A satellite receiver of 18 × 18 × 8 mm needs a seat at the tail of a quadcopter, with a view of the sky and a way forward for its lead. Two 3.5 mm standoffs at (±8.3, 0) rise from a deck at z 0 that ends at y 3, where +y is rearward; an antenna fitting takes the same standoffs from z 8.5 upward and reaches back to y 5.3 at its foot, where a channel 9 mm wide and 2.5 mm high lets the lead through to the front. The ground is 10.2 mm below the deck. The receiver must go in and come out by hand and stay put at 110 m/s². Plan for 500 trays a year.

The antenna fitting stands in the way directly above, so the tray hangs behind the standoffs and slopes down to the rear by 30°. The receiver then looks up and back, and the tray's lowest edge stays about 4 mm off the ground.

It is printed in PA12 powder, upright, so that the sleeve bores come out round. The sleeves are 8.5 mm high and bored 3.7 mm; they fill the height allowed and need no screws.

The pocket is 18.4 mm square and 8 mm deep, with 1.3 mm walls and a 1.2 mm floor. Lips on three sides overhang it by 0.5 mm. The two side lips leave 17.4 mm, so those walls spread about 0.3 mm each as the receiver snaps past. A sloping lead-in above and a 45° face below let it pass both ways.

The front wall has no lip but a notch 9 mm wide and 5 mm deep, for the lead. It ends 3 mm above the pocket's floor, so neither a nail nor a blade gets under the receiver, and the notch gives no hold for taking it out by hand. The floor therefore has a 16 mm hole in its middle, through which a fingertip pushes the receiver out from below; the floor's corners still carry it. At the front the hole also takes 0.9 mm off the edge of the bridge between the sleeves, so that no ledge is left in the finger's way.

CAD program (FreeCAD, mm):

```python
"""Receiver tray."""

import FreeCAD as App
import Part
from FreeCAD import Vector
from math import cos, radians, sin

RECEIVER_W, RECEIVER_H = 18, 8  # 18 x 18 x 8 satellite receiver
POST_D = 3.5
REAR_POST = (8.3, 61)
PLAY, FIT = 0.2, 0.1  # a side, round what goes in freely and what is pushed in
SLEEVE_D, SLEEVE_BORE = 6.2, POST_D + 2 * FIT
BORE_LEAD = 0.3
TRAY_SLEEVE_H = 8.5
TRAY_AT, TRAY_SLOPE = (8, 12.6), 30
TRAY_WALL, TRAY_FLOOR, TRAY_CORNER_R = 1.3, 1.2, 1.6
TRAY_ROOM = RECEIVER_W + 2 * PLAY
TRAY_W = TRAY_ROOM + 2 * TRAY_WALL
TRAY_LIP_W, TRAY_LIP_T = 7, 1.2
TRAY_BARB = 0.5  # the receiver snaps in and out past the lips; nylon ones overhang less than rubbery ones
TRAY_BRIDGE = [(1.4, 0), (3.2, 0), (7, 3.5), (6.5, TRAY_SLEEVE_H), (1.4, TRAY_SLEEVE_H)]
TRAY_NOTCH_W = 9
TRAY_NOTCH_H = 5
TRAY_HOLE_D = 16  # a fingertip pushes the receiver out through the floor


def polygon(points):
    return Part.Face(Part.makePolygon(points + points[:1]))


def pair(x, y):
    return [Vector(x, y, 0), Vector(-x, y, 0)]


def led_bore(d, length):
    """What is cut out for a bore along z, with a lead-in at its mouth and at its far end."""
    r = d / 2
    profile = [(0, 0), (r + BORE_LEAD, 0), (r, BORE_LEAD), (r, length - BORE_LEAD), (r + BORE_LEAD, length), (0, length)]
    return polygon([Vector(x, 0, z) for x, z in profile]).revolve(Vector(0, 0, 0), Vector(0, 0, 1), 360)


def tray_rim():
    """The plane of the tray's rim, about its centre."""
    slope, half = radians(TRAY_SLOPE), TRAY_W / 2
    centre = Vector(0, TRAY_AT[0] + half * cos(slope), TRAY_AT[1] - half * sin(slope))
    return App.Placement(centre, App.Rotation(Vector(1, 0, 0), -TRAY_SLOPE))


def tray_lip():
    """A lip on the rim's +x side: a lead-in above its barb, and a face at 45 degrees below it."""
    profile = [(0, 0), (TRAY_WALL, 0), (TRAY_WALL, TRAY_LIP_T), (0, TRAY_LIP_T), (-TRAY_BARB, TRAY_BARB)]
    face = polygon([Vector(TRAY_ROOM / 2 + x, -TRAY_LIP_W / 2, z) for x, z in profile])
    return face.extrude(Vector(0, TRAY_LIP_W, 0))


room, side, rim, posts = TRAY_ROOM, TRAY_W, tray_rim().toMatrix(), pair(REAR_POST[0], 0)
bore, lip = led_bore(SLEEVE_BORE, TRAY_SLEEVE_H), tray_lip()

height = RECEIVER_H + TRAY_FLOOR
body = Part.makeBox(side, side, height, Vector(-side / 2, -side / 2, -height))
corners = [e for e in body.Edges if abs(e.Vertexes[0].Z - e.Vertexes[1].Z) > height / 2]
body = body.makeFillet(TRAY_CORNER_R, corners)

bridge_w = 2 * (REAR_POST[0] + 1)
bridge = polygon([Vector(-bridge_w / 2, y, z) for y, z in TRAY_BRIDGE]).extrude(Vector(bridge_w, 0, 0))
sleeves = [Part.makeCylinder(SLEEVE_D / 2, TRAY_SLEEVE_H, post) for post in posts]
tray = body.transformed(rim).multiFuse([bridge] + sleeves).removeSplitter()

pocket = Part.makeBox(room, room, RECEIVER_H, Vector(-room / 2, -room / 2, -RECEIVER_H))
notch = Part.makeBox(TRAY_NOTCH_W, side, TRAY_NOTCH_H, Vector(-TRAY_NOTCH_W / 2, -side, -TRAY_NOTCH_H))
# through the floor and the bridge's edge below it
hole = Part.makeCylinder(TRAY_HOLE_D / 2, 40, Vector(0, 0, -40))
for tool in (pocket, notch, hole):
    tray = tray.cut(tool.transformed(rim))

lips = [lip.rotated(Vector(0, 0, 0), Vector(0, 0, 1), angle).transformed(rim) for angle in (0, 90, 180)]
tray = tray.multiFuse(lips).removeSplitter()
for post in posts:
    tray = tray.cut(bore.translated(post))

result = tray.removeSplitter()
Part.show(result)
```
